When a pool cleaner's lid closes, dirty water in the basket must not slip over the rim to the clean side. Design the seal, which stays on the basket when it's lifted out. Heights are square to the lid's plane, from the underside of the basket's flange, in mm.
- Path: a rectangle 214 x 151 with 4 mm corners; its rear side bends inward round a 53 mm radius centred 10 inside that side.
- Basket rim: an upright wall 2 thick, its inner face 4.5 outside the path, from height 2.2 to 7. It stands plumb, while the plane tilts 9° down to the front; so the 4.5 holds at height 0, and the wall drifts 0.16 to the rear for each mm of height.
- Lid: a rib 1.4 thick on the path comes down, square to the plane, to height 9.3.
- Pressure: slightly higher inside the basket, below 0.1 bar.
- Closing must take hardly any force; the height may vary by some tenths.
- Chlorine, grit; emptied often. 60,000 a year.

A solid gasket on a path this long would need real force to close, so the contact is a thin lip. It slopes inward and up from the rim, 1.0 to 1.1 mm thick at its root and 0.8 to 0.9 at its tip, which stands at height 10.9. The lid's rib stops at 9.3 and bends the lip down by about 1.3 mm everywhere, enough to take up some tenths of error. For this the tip stands square above the path, as the rib does, 1.2 to 2.25 inside it all round. A tip that drifted to the rear with the plumb rim would be bent by 1.6 at the rear and 1.3 at the sides, but only 0.5 at the front, where an error of 0.5 in height would open the seal. Pressure in the basket acts under the lip and pushes it harder against the rib.

The seal holds on by a channel 1.7 mm wide over the 2 mm rim, 4.5 deep, with walls of about 1.4 to 1.7 mm. It needs no glue and can be pulled off for cleaning. The channel follows the plumb rim although the lip lies in the tilted plane.

TPE is soft enough for the lip and moulds in one shot. The core forms the channel and the lip's underside, and the mould parts along the lip's tip.

CAD program (FreeCAD, mm):

```python
"""Rim seal. Grips the basket's rim. The lid's rib bends its lip down, and the dirty water presses the lip against the rib.
Drawn in its place in the robot: x across, y to the rear, z up. Sizes that end in _W stand square to the lid's plane; FLANGE_W is the brief's height 0."""

import math
import FreeCAD as App
import Part
from FreeCAD import Vector

DRAFT = 1
LID_TILT, LID_Z = 9, 231.5
LID = App.Placement(Vector(0, 0, LID_Z), App.Rotation(Vector(1, 0, 0), LID_TILT))
NOZZLE_V = 87.5
BASKET_RIM_W = 17.5
BASKET_WALL = 2.2
BASKET_NOTCH_R = 52
FLANGE_W = 10.5
RIM_OUT = 4.5
RIM_T = 2
LIP_W = 21.4


def tan(a):
    return math.tan(math.radians(a))


def ruled(*outlines):
    """A drafted solid through outlines, each a wire."""
    return Part.makeLoft(list(outlines), True, True)


def rim_line(grow, w, up=0.0):
    """The line on which the lid's rib meets the basket; it bends inward at the rear. up lifts it plumb."""
    front, rear, half = -54 - grow, 97 + grow, 107 + grow
    r = 4 + grow
    k = r * (1 - math.sqrt(0.5))
    notch_y, notch_r = NOZZLE_V - 0.5, BASKET_NOTCH_R + 1 - grow
    notch_x = math.sqrt(notch_r ** 2 - (rear - notch_y) ** 2)

    def p(x, y):
        return Vector(x, y + up * tan(LID_TILT), w + up)

    def line(a, b):
        return Part.LineSegment(p(*a), p(*b)).toShape()

    def arc(a, b, c):
        return Part.Arc(p(*a), p(*b), p(*c)).toShape()

    return Part.Wire([
        line((-half + r, front), (half - r, front)),
        arc((half - r, front), (half - k, front + k), (half, front + r)),
        line((half, front + r), (half, rear - r)),
        arc((half, rear - r), (half - k, rear - k), (half - r, rear)),
        line((half - r, rear), (notch_x, rear)),
        arc((notch_x, rear), (0, notch_y - notch_r), (-notch_x, rear)),
        line((-notch_x, rear), (-half + r, rear)),
        arc((-half + r, rear), (-half + k, rear - k), (-half, rear - r)),
        line((-half, rear - r), (-half, front + r)),
        arc((-half, front + r), (-half + k, front + k), (-half + r, front)),
    ])


def rim_band(inner, outer, foot, high):
    """An upright, drafted wall along the basket's rim, on the plane at foot."""
    def solid(grow, lean):
        return ruled(rim_line(grow, FLANGE_W, foot - FLANGE_W), rim_line(grow - lean * high * tan(DRAFT), FLANGE_W, foot + high - FLANGE_W))
    return solid(outer, 1).cut(solid(inner, -1))


def seal_body(section, tip=()):
    """A solid through lines of the rim, each so far outward and so high. Those of the lip's tip stand square above the path, where the lid's rib comes down."""
    lines = [rim_line(grow, FLANGE_W, w - FLANGE_W) for grow, w in section]
    return ruled(*lines, *(rim_line(grow, LIP_W, w - LIP_W) for grow, w in tip))


foot, top, out = FLANGE_W + BASKET_WALL + 0.3, BASKET_RIM_W + 1.1, RIM_OUT + RIM_T
seal = seal_body([(out + 1.3, foot), (out + 1.1, top)])
seal = seal.fuse(seal_body([(RIM_OUT - 0.4, top)], [(-1.2, LIP_W)])).removeSplitter()
seal = seal.cut(seal_body([(RIM_OUT - 1.4, foot), (RIM_OUT - 1.5, top - 0.6)], [(-2.2, LIP_W - 0.4), (-2.25, LIP_W)]))
seal = seal.cut(rim_band(RIM_OUT + 0.15, out - 0.15, foot, BASKET_RIM_W - foot))

result = seal.transformed(LID.toMatrix())
Part.show(result)
```
